The turning top of a drone motor links a ring of magnets to the shaft and the propeller. Heights are from the motor's mounting face, diameters on its axis.

- Shaft: seat of 5.019 to 5.027 mm from 14.3 to 17.5 mm, above a 6.5 mm collar. It must not slip while the propeller's nut is run on.
- The propeller is clamped on the top at 17.5 mm and driven from there.
- A steel ring, bore 25.4 mm and outside 27.2 mm, hangs below with its top at 13.2 mm.
- Fourteen magnets, 4.2 mm wide, line that ring from 5.2 to 12.2 mm. They need even spacing.
- The fixed core is 22 mm across; its coils reach up to 13.9 mm.
- Torque to 0.2 N·m, up to 44,100 rpm (unloaded, on a full battery).
- The coils give off some 33 W and the core 4 W, and they need air.
- 1,200 a year.

At this speed the part must be light and run true. It is 7075-T6 aluminium, with bore, spigot and underside turned in one chucking. The mill then cuts windows from above and magnet slots from below.

The bore is 5 mm H7, 0.007 to 0.027 mm tight on the shaft. At its loosest the press is about 44 MPa, and with friction of 0.15 it holds 0.15 × 44 × π × 5 × 2.9 × 2.5 = 750 N·mm, or 0.75 N·m. A new M5 lock nut may take 1.6 N·m to run on, so the press alone is not enough and the shaft goes in with retaining compound. At 20 MPa in shear that holds π × 5 × 2.9 × 2.5 × 20 = 2300 N·mm, or 2.3 N·m. The spigot is 25.36 mm, which leaves a film of epoxy inside the ring. Its lower 2 mm is slotted into fourteen fingers with 4.3 mm gaps, so they space the magnets and take their torque. Their inside diameter of 22.6 mm clears the core by 0.3 mm.

Five spokes leave the top open for air. They taper from 3.8 to 1.9 mm. At the rim, 0.2 N·m is 0.2 / 0.0127 = 16 N, or about 3 N a spoke, so the load is small. The underside at 14.3 mm clears the coils by 0.4 mm. Window corners of 1.3 mm suit a 2.5 mm cutter. Each spoke also has a shallow groove and bevelled edges.

The model, in CadQuery:

```python
"""Bell."""

import math
import cadquery as cq

BOND = 0.04  # on diameter, for epoxy
STATOR_H = 7
STATOR_Z = 5.2
STATOR_TOP = STATOR_Z + STATOR_H
POLES = 14
MAGNET_W = 4.2
BELL_D = 27.2
RING_BORE = 25.4
RIM_Z, RIM_TOP, RIM_BORE = 13.2, 14.2, 22.6
SPOKE_Z, SPOKE_TIP_Z, HUB_TOP, HUB_FLAT_D = 14.3, 15.2, 17.5, 8
SPOKES, SPOKE_ROOT_W, SPOKE_TIP_W, SPOKE_BEVEL = 5, 3.8, 1.9, 0.25
TIP_BEVEL_REACH, TIP_BEVEL_Z = 12.4, 14.5  # each spoke's end slopes down to the rim
WINDOW_REACH = 4.9
WINDOW_R = 1.3  # for a 2.5 mm cutter
GROOVE_FROM, GROOVE_TO, GROOVE_W, GROOVE_DEPTH = 4, 9.4, 1, 0.5
FINGER_H, MAGNET_PLAY = 2, 0.1  # fingers under the rim space the magnets and take their torque
SHAFT_D = 5
LEAD_IN = 0.3


def polar(reach, angle):
    return reach * math.cos(math.radians(angle)), reach * math.sin(math.radians(angle))


def section(points):
    """Half the section of a turned piece, from (diameter, z) points."""
    return cq.Workplane("XZ").polyline([(d / 2, z) for d, z in points]).close()


def spoke_height(reach):
    return HUB_TOP - (HUB_TOP - SPOKE_TIP_Z) * max(2 * reach - HUB_FLAT_D, 0) / (BELL_D - HUB_FLAT_D)


def bell_window():
    """The opening between the spoke on +X and the next; it runs out past the rim."""
    half = 180 / SPOKES
    root = cq.Vector((WINDOW_REACH - SPOKE_ROOT_W / 2 * math.sin(math.radians(half))) / math.cos(math.radians(half)), SPOKE_ROOT_W / 2)
    flank = (cq.Vector(BELL_D / 2, SPOKE_TIP_W / 2) - root).normalized()
    far = root + flank * (BELL_D / 2)
    across = lambda p: polar(p.Length, 2 * half - math.degrees(math.atan2(p.y, p.x)))
    return (
        cq.Workplane("XY", origin=(0, 0, RIM_TOP))
        .polyline([(root.x, root.y), (far.x, far.y), polar(far.Length * 1.2, half), across(far), across(root)])
        .close()
        .extrude(HUB_TOP)
        .edges("|Z")
        .filter(lambda edge: math.hypot(edge.Center().x, edge.Center().y) < BELL_D / 2)
        .fillet(WINDOW_R)
    )


def groove_floor():
    """The ends of the floor of a spoke's groove, as (reach, z)."""
    return [(reach, spoke_height(reach) - GROOVE_DEPTH) for reach in (GROOVE_FROM, GROOVE_TO)]


spigot_d, spigot_z = RING_BORE - BOND, STATOR_TOP - FINGER_H
(x0, z0), (x1, z1) = groove_floor()
window = bell_window()

bell = section([
    (SHAFT_D, HUB_TOP), (HUB_FLAT_D, HUB_TOP), (BELL_D, SPOKE_TIP_Z), (BELL_D, RIM_Z + LEAD_IN / 2),
    (BELL_D - LEAD_IN, RIM_Z), (spigot_d, RIM_Z), (spigot_d, spigot_z + LEAD_IN),
    (spigot_d - LEAD_IN, spigot_z), (RIM_BORE, spigot_z), (RIM_BORE, SPOKE_Z),
    (SHAFT_D + 2 * LEAD_IN, SPOKE_Z), (SHAFT_D, SPOKE_Z + LEAD_IN),
]).revolve(360, (0, 0, 0), (0, 1, 0))
for i in range(SPOKES):
    bell = bell.cut(window.rotate((0, 0, 0), (0, 0, 1), i * 360 / SPOKES))

# the windows' curved edges on the crown
bell = (
    bell.edges()
    .filter(lambda edge: edge.geomType() not in ("LINE", "CIRCLE") and edge.Center().z > SPOKE_TIP_Z)
    .chamfer(SPOKE_BEVEL)
)

tip_bevel = section([
    (2 * TIP_BEVEL_REACH, spoke_height(TIP_BEVEL_REACH)), (BELL_D, TIP_BEVEL_Z), (BELL_D + 1, TIP_BEVEL_Z),
    (BELL_D + 1, HUB_TOP), (2 * TIP_BEVEL_REACH, HUB_TOP),
]).revolve(360, (0, 0, 0), (0, 1, 0))
bell = bell.cut(tip_bevel)

magnet_slots = (
    cq.Workplane("XY", origin=(0, 0, spigot_z))
    .polarArray(BELL_D / 2, 0, 360, POLES)
    .rect(2 * (RING_BORE - RIM_BORE), MAGNET_W + MAGNET_PLAY)
    .extrude(FINGER_H)
)
bell = bell.cut(magnet_slots)

groove = (
    cq.Workplane("XZ")
    .polyline([(x0, z0), (x1, z1), (x1, HUB_TOP + 1), (x0, HUB_TOP + 1)])
    .close()
    .extrude(GROOVE_W / 2, both=True)
)
for x, z in ((x0, z0), (x1, z1)):
    groove = groove.union(cq.Workplane("XY", origin=(x, 0, z)).circle(GROOVE_W / 2).extrude(HUB_TOP - SPOKE_Z))
for i in range(SPOKES):
    bell = bell.cut(groove.rotate((0, 0, 0), (0, 0, 1), i * 360 / SPOKES))

result = bell
```
